Inside the hood of a mobile ground printer, a sheet tray carries the drag chain that brings cables and ink tubes to the moving carriage. Upright steel posts, 30 mm wide, stand behind the tray. This part joins tray to post.

- Datum: the post's front face. The tray is 58 mm wide and its centreline lies 31.8 mm in front of that face.
- The tray's flat underside must rest level, 155 mm above the deck on which the post stands.
- Two M4 screws come down through the tray, 18 mm apart across it, centred on its centreline. There is no access for a spanner below.
- Load: about 20 N down from tray, chain and leads, with light shaking.
- Dry, dusty surroundings; visible parts are painted.
- 300 a year.

The job is a small shelf on a post, so an angle folded from 4 mm S235 does it: laser-cut, one bend, welded to the post. At 300 a year this needs no press tool.

The level leg is 60.8 mm long, which takes it to the tray's front edge, so the tray cannot tip over it. The upright leg is 40 mm high and gives the weld its length. I make the bracket 30 mm wide, like the post, so that the weld runs along both edges.

The screws cannot have nuts, so the two holes are tapped M4 in the sheet. Four millimetres gives more than five turns of thread, enough for a tray that only rests there. Strength hardly matters: 20 N acting 28 mm from the upright leg makes 560 N mm, or 7 MPa in a 30 by 4 section.

The model, in CadQuery:

```python
"""Tray bracket. The post's front face lies at y = 191.8, with the tray on its -y side; the deck is at z = 390 and the tray's underside at z = 545."""

import cadquery as cq

THIN = 1.2
PLATE = 4
CHAIN_INLET = (-360, 160)
HOOD_BACK = 197
POST_W = 30
CHAIN_Y = CHAIN_INLET[1]
CHAIN_SCREWS = 18
TRAY_W = 58
TRAY_Z = 545
TRAY_BRACKET_HOLE = 4

y = HOOD_BACK - THIN - PLATE
tray_end = CHAIN_Y - TRAY_W / 2

bracket = (
    cq.Workplane("YZ")
    .polyline([
        (y, TRAY_Z - 40),
        (y, TRAY_Z),
        (tray_end, TRAY_Z),
        (tray_end, TRAY_Z - PLATE),
        (y - PLATE, TRAY_Z - PLATE),
        (y - PLATE, TRAY_Z - 40),
    ])
    .close()
    .extrude(POST_W / 2, both=True)
    .edges(cq.selectors.NearestToPointSelector((0, y - PLATE, TRAY_Z - PLATE)))
    .fillet(PLATE)
    .edges(cq.selectors.NearestToPointSelector((0, y, TRAY_Z)))
    .fillet(2 * PLATE)
)

result = (
    bracket.faces(">Z")
    .workplane(origin=(0, CHAIN_Y, TRAY_Z))
    .rarray(1, CHAIN_SCREWS, 1, 2)
    .hole(TRAY_BRACKET_HOLE, PLATE)
)
```
